Two battery packs ride on top of a drone's plastic tank, and need a base to be strapped to. Take the datum at the tray's centre, y to the rear.

The tray's flat floor is 162.6 mm wide and reaches 103 mm fore and aft, with a channel 48.6 mm wide running on to the rear. Its corners are cut by 7.5 mm at 45°, and the sides of tray and channel rise from it in a bevel. Three M4 inserts sit in it, at x = ±50, y = -96 and at x = 0, y = 128. The tank shrinks unevenly: the front pair strays up to 1.5 mm across, the rear one up to 3 mm lengthwise.

The packs lie side by side, each 74 wide, 186 long and 2.4 kg, centred at y = 3. Two 20 mm webbing straps go round both at y = ±52; the floor has channels for them. At full thrust with the tank empty, the packs load the base with 210 N. Keep it light, and proof against spray. 3,000 a year.

The base is flat, full of slots and made 3,000 times a year, so it is laser-cut from 1.52 mm 5052-H32 sheet and anodised. No die is needed, and the tank's floor supports it from below.

The plate is 157 mm wide and 202 mm long, with a tongue 46 mm wide to the rear insert. The two front screw slots run across and give 1.5 mm each way; the rear one runs lengthwise and gives 3 mm. Together they take up the straying of the inserts, while the front pair still locates the plate fore and aft and the rear one locates it sideways.

The outline allows for the same shrinkage. Where the inserts stray 1.5 mm at x = 50, the floor's edge comes in by 2.4 mm. A plate 162 mm wide, with only 0.3 mm to spare at each side, would then ride up on the bevels; at 157 mm it still has 0.4 mm. The channel's sides come in by 0.7 mm, which leaves the tongue 0.6 mm at each side. The floor's rear edge comes 2.7 mm nearer to the front screws, so the rear shoulders lie at y = 100, which leaves them 0.3 mm.

Strap slots 3 mm wide are centred 74.8 mm from the centreline, at the packs' outer faces, so the webbing pulls straight down their sides. It passes under the plate and bears on the slots' inner edges, so the 2.2 mm of sheet outside them carries none of its pull. There are further strap slots at the middle of each side and along the centreline. Twenty slanting slots, 4 mm wide, save weight under the packs.

The part in CadQuery (millimetres):

```python
"""Battery plate."""

from math import atan2, degrees, hypot
import cadquery as cq

PLATE_THICK, PLATE_SCREWS, STRAP_Y, STRAP_WIDTH = 1.52, [(50, -96), (-50, -96), (0, 128)], 52, 20
SCREW_SLOT = 4.5
PLATE_FLOAT = [(1.5, 0), (1.5, 0), (0, 3)]
PACK = (74, 186, 64)

PLATE_OUTLINE = [(78.5, -102), (78.5, 100), (23, 100), (23, 142),
                 (-23, 142), (-23, 100), (-78.5, 100), (-78.5, -102)]  # clears the bevels of a tank that has shrunk most

plate = (
    cq.Workplane("XY")
    .polyline(PLATE_OUTLINE).close()
    .extrude(PLATE_THICK)
    .edges("|Z exc (<X or >X or >Y)").fillet(4)
    .edges("|Z and (<X or >X)").fillet(12)
    .edges("|Z and >Y").fillet(8)
    .faces(">Z").workplane(origin=(0, 0, 0))
)

# screw slots
for screw, (u, v) in zip(PLATE_SCREWS, PLATE_FLOAT):
    plate = (
        plate.pushPoints([screw])
        .slot2D(2 * hypot(u, v) + SCREW_SLOT, SCREW_SLOT, degrees(atan2(v, u)))
        .cutThruAll()
    )

# slanted slots, rising 24 over 38 away from the middle
for s in (1, -1):
    plate = (
        plate.pushPoints([(s * 33, y + 12) for y in range(-78, 60, 14)])
        .slot2D(hypot(38, 24) + 4, 4, s * degrees(atan2(24, 38)))
        .cutThruAll()
    )

# strap slots
plate = (
    plate.rarray(PACK[0] + 0.8, STRAP_Y, 3, 3)
    .slot2D(STRAP_WIDTH + 3, 3, 90)
    .cutThruAll()
)

result = plate
```
